- Job: presents two 25-way D-subminiature sockets to the user of a test turntable, on the rim of the frame that holds the payload.
- Datum: the middle of the box's footprint on the rim's flat top; x along the rim, y outward.
- Rim: from y = -7 to 13. Two M6 threads, 13 mm deep, at x = ±67, y = 3.
- Cables: two of 10 mm come up a channel in the rim, 29 mm wide, from y = -7 to 4.
- Payload: may fill the space inward of y = -17.
- Sockets: flange 53 x 12.5 mm, screws 47 mm apart, body 7 mm deep behind the flange. They face up.
- Twenty wires per socket fan out inside.
- Loads: plugs pushed and pulled by hand; the frame turns over at 300 deg/s.
- 24 a year.

Two 53 mm flanges side by side, with room for the screws outside them, make a box 150 mm long. I mill it from solid 6061 and anodise it; at 24 a year a casting isn't worth its pattern.

It is 26 mm wide and ends flush with the rim's outside. Inward it overhangs the rim by 6 mm, which widens the room for the wires and stays 4 mm clear of the payload.

The sockets sit 60 mm apart in a 7 mm roof, thick enough for their M3 threads and as deep as their bodies. Beneath it, a pocket of 116 x 20 mm and 19 mm deep gives the wires room to fan out. Its walls are 3 mm on the long sides.

The ends stay solid round the M6 screws. These run the full height, with their heads sunk in the top, so plug forces go straight into the rim.

The part in build123d (millimetres):

```python
"""Socket box."""

from math import radians, tan
from typing import NamedTuple
from build123d import *

LEAD_IN = 0.5  # chamfer on turned and milled edges
ROOT = 0.4  # radius in turned corners
INNER_WALL = 20
OUTLET_W, OUTLET_L, OUTLET_H, OUTLET_R, OUTLET_ROOF, OUTLET_POCKET = 150, 26, 26, 5, 7, (116, 20)  # the socket box, on the rear rim
OUTLET_SCREWS, DSUB_AT = 134, 30
DSUB_CUTOUT = (42, 11.4)
DSUB_SCREWS = 47
METRIC = {3: (0.5, 3.4, 6.5, 5.5, 2.5), 4: (0.7, 4.5, 8, 7, 3), 5: (0.8, 5.5, 10, 8.5, 4), 6: (1, 6.6, 11, 10, 5),
          8: (1.25, 9, 15, 13, 6), 10: (1.5, 11, 18, 16, 8), 12: (1.75, 13.5, 20, 18, 10), 16: (2, 17.5, 26, 24, 14)}
COUNTERSINK = 2.24  # ISO 10642: head diameter over thread
POINT = 140  # degrees at a drill's tip


class Holes(NamedTuple):
    """A pattern of like holes. Each place lies in a mouth, with z pointing out of the metal."""

    name: str
    kind: str  # "tap", "clear" (for a screw of that size), "ream" or "drill"
    size: float
    places: list
    depth: float
    through: bool = True
    counterbore: float = 0  # its depth
    countersunk: bool = False

    @property
    def drill(self):
        if self.kind == "tap":
            return round(self.size - METRIC[self.size][0] + 0.001, 1)
        return METRIC[self.size][1] if self.kind == "clear" else self.size

    @property
    def drilled(self):
        """Depth of the drill's full diameter."""
        if self.through:
            return self.depth
        return self.depth + {"tap": 3 * METRIC.get(self.size, (0,))[0], "ream": 1.5}.get(self.kind, 0)

    @property
    def heads(self):
        return [place * Pos(0, 0, -self.counterbore) for place in self.places]


def on(frames, places):
    return [f * place for f in frames for place in places]


def section(corners, chamfers=LEAD_IN, roots=ROOT):
    """Half a section (radius, z) for a revolve. Outer corners are chamfered and inner ones rounded; a third number gives a radius instead, or 0 for sharp."""
    points = [Vector(c[0], c[1]) for c in corners]
    way = sum(a.cross(b).Z for a, b in zip(points, points[1:] + points[:1]))
    with BuildSketch(Plane.XZ, mode=Mode.PRIVATE) as sketch:
        Polygon(*(points if way > 0 else points[::-1]), align=None)
        for k, corner in enumerate(corners):
            before, here, after = points[k - 1], points[k], points[(k + 1) % len(points)]
            vertex = sketch.vertices().sort_by_distance(here)[0]
            outer = (here - before).cross(after - here).Z * way > 0
            size = corner[2] if len(corner) > 2 else chamfers if outer else roots
            if corner[0] and size:
                (chamfer if outer and len(corner) == 2 else fillet)(vertex, size)
    return sketch.sketch


def hole_section(holes):
    """Half the section of one hole, with its mouth at z = 0."""
    r, full = holes.drill / 2, (holes.size if holes.kind == "tap" else holes.drill) / 2
    over = 1 if holes.through else 0
    if holes.countersunk:
        sink = COUNTERSINK * holes.size / 2 + 0.1
        mouth = [(sink, 1), (sink, 0), (full, full - sink)]
    elif holes.counterbore:
        mouth = [(METRIC[holes.size][2] / 2, z) for z in (1, -holes.counterbore)] + [(full, -holes.counterbore)]
    elif holes.kind == "ream":
        mouth = [(full + 0.3, 1), (full + 0.3, 0), (full, -0.3)]
    else:
        mouth = [(full, 1)]
    end = [(full, -holes.depth - over)]
    if not holes.through:
        end += [(r, -holes.depth), (r, -holes.drilled)] if holes.kind == "tap" else [(r, -holes.drilled)] * (holes.kind == "ream")
    tip = end[-1][1] - (0 if holes.through else r / tan(radians(POINT / 2)))
    return section([(0, 1), *mouth, *end, (0, tip)], 0, 0)


def drill(patterns):
    """Cuts the patterns from the part being built."""
    for holes in patterns:
        with BuildPart(mode=Mode.PRIVATE) as hole:
            revolve(hole_section(holes), Axis.Z)
        with Locations(*holes.places):
            add(hole.part, mode=Mode.SUBTRACT)


OUTLET_PLACES = [Pos(x * OUTLET_SCREWS / 2, (OUTLET_L - INNER_WALL) / 2) for x in (-1, 1)]


def sunk(thread):
    """Depth of a counterbore that leaves a cap screw just below the face."""
    return thread + 0.4


DSUBS = [Pos(x * DSUB_AT, 0, OUTLET_H) for x in (-1, 1)]
DSUB_PLACES = [Pos(x * DSUB_SCREWS / 2, 0) for x in (-1, 1)]


def outlet_holes():
    return [Holes("screws", "clear", 6, on([Pos(0, 0, OUTLET_H)], OUTLET_PLACES), OUTLET_H, counterbore=sunk(6)),
            Holes("socket screws", "tap", 3, on(DSUBS, DSUB_PLACES), OUTLET_ROOF)]


with BuildPart() as box:
    with BuildSketch():
        RectangleRounded(OUTLET_W, OUTLET_L, OUTLET_R)
    extrude(amount=OUTLET_H)
    with BuildSketch():
        RectangleRounded(*OUTLET_POCKET, OUTLET_R)
    extrude(amount=OUTLET_H - OUTLET_ROOF, mode=Mode.SUBTRACT)
    with BuildSketch(*[Plane(place) for place in DSUBS]):
        RectangleRounded(*DSUB_CUTOUT, 3.5)
    extrude(amount=-OUTLET_ROOF, mode=Mode.SUBTRACT)
    drill(outlet_holes())

result = box.part
```
